At each corner of a transporter, one plate on the side wall carries an emergency stop button and a signal lamp. From the plate's centre, the wall has an upright slot behind it, 72 mm wide and 152 high with round ends, and four M5 threads at ±40 mm across and ±79 mm up and down. The button has a 40 mm head and sits in a cup, 68 mm outside, 62 inside and 22 deep, which is fixed behind the plate 40 mm above centre. The lamp is a 22 mm panel type with a 50 mm lens, 37 mm below centre. The button must be easy to strike by hand, and the wall must keep IP54. Twenty-four plates are needed a year.

A plate of 96 x 174 mm covers the slot on all sides and puts each screw's centre 8 mm from the edge. It is 3 mm S235, laser cut, which is stiff enough for a hand's blow when four M5 screws hold it close to the edge of the slot. It overlaps the slot by at least 11 mm all round, and is bedded there on sealant to keep IP54.

The upper hole is 62 mm, the same as the inside of the cup, so the cup's wall meets the plate's back and can be welded there. The seam is run all round from inside the hole, where the two are flush: behind the plate the slot leaves only 2 mm round the cup, too little for a 3 mm fillet. Round the 40 mm head the hole leaves 11 mm for fingers to twist the button free. The lower hole is 22.3 mm, the standard size for the lamp. With their centres 77 mm apart, 21 mm of plate remain between the cup's hole and the lens.

The corners have a radius of 4. The plate is powder coated bright red after welding, to stand out from the dark red wall. ISO 13850 asks for yellow behind the red button, so a yellow disc is still to be added in the cup.

The model, in FreeCAD:

```python
"""Stop plate."""

import FreeCAD as App
import Part
from FreeCAD import Vector

CLEARANCE = {4: 4.5, 5: 5.5, 6: 6.6, 8: 9, 10: 11, 12: 13.5, 16: 17.5, 20: 22, 24: 26, 30: 33}  # ISO 273 medium
PANEL_HOLE = 22.3  # IEC 60947-5-1 mounting hole


def corners(u, v, centre=(0, 0)):
    return [(centre[0] + a * u, centre[1] + b * v) for a in (-1, 1) for b in (-1, 1)]


PANEL_T = 3
STOP_PLATE = ((3587, 270), (96, 174))
STOP_AT = (0, 40)
LAMP_AT = (0, -37)
CUP_D = 68


def panel_screws(panel, centred=False):
    (centre, (wide, high)) = panel
    inset = 20 if wide > 300 else 8
    return corners(wide / 2 - inset, high / 2 - inset, (0, 0) if centred else centre)


def hole(radius, at, thick=PANEL_T):
    return Part.makeCylinder(radius, thick + 2, Vector(at[0], at[1], -1))


def cover_plate(size, screws, thick=PANEL_T, screw=5):
    wide, high = size
    piece = Part.makeBox(wide, high, thick, Vector(-wide / 2, -high / 2, 0))
    upright = [e for e in piece.Edges if e.BoundBox.ZLength > thick / 2]
    piece = piece.makeFillet(4, upright)
    return piece.cut([hole(CLEARANCE[screw] / 2, at, thick) for at in screws])


plate = cover_plate(STOP_PLATE[1], panel_screws(STOP_PLATE, True))
plate = plate.cut(hole(CUP_D / 2 - PANEL_T, STOP_AT))
plate = plate.cut(hole(PANEL_HOLE / 2, LAMP_AT))

result = plate
Part.show(result)
```
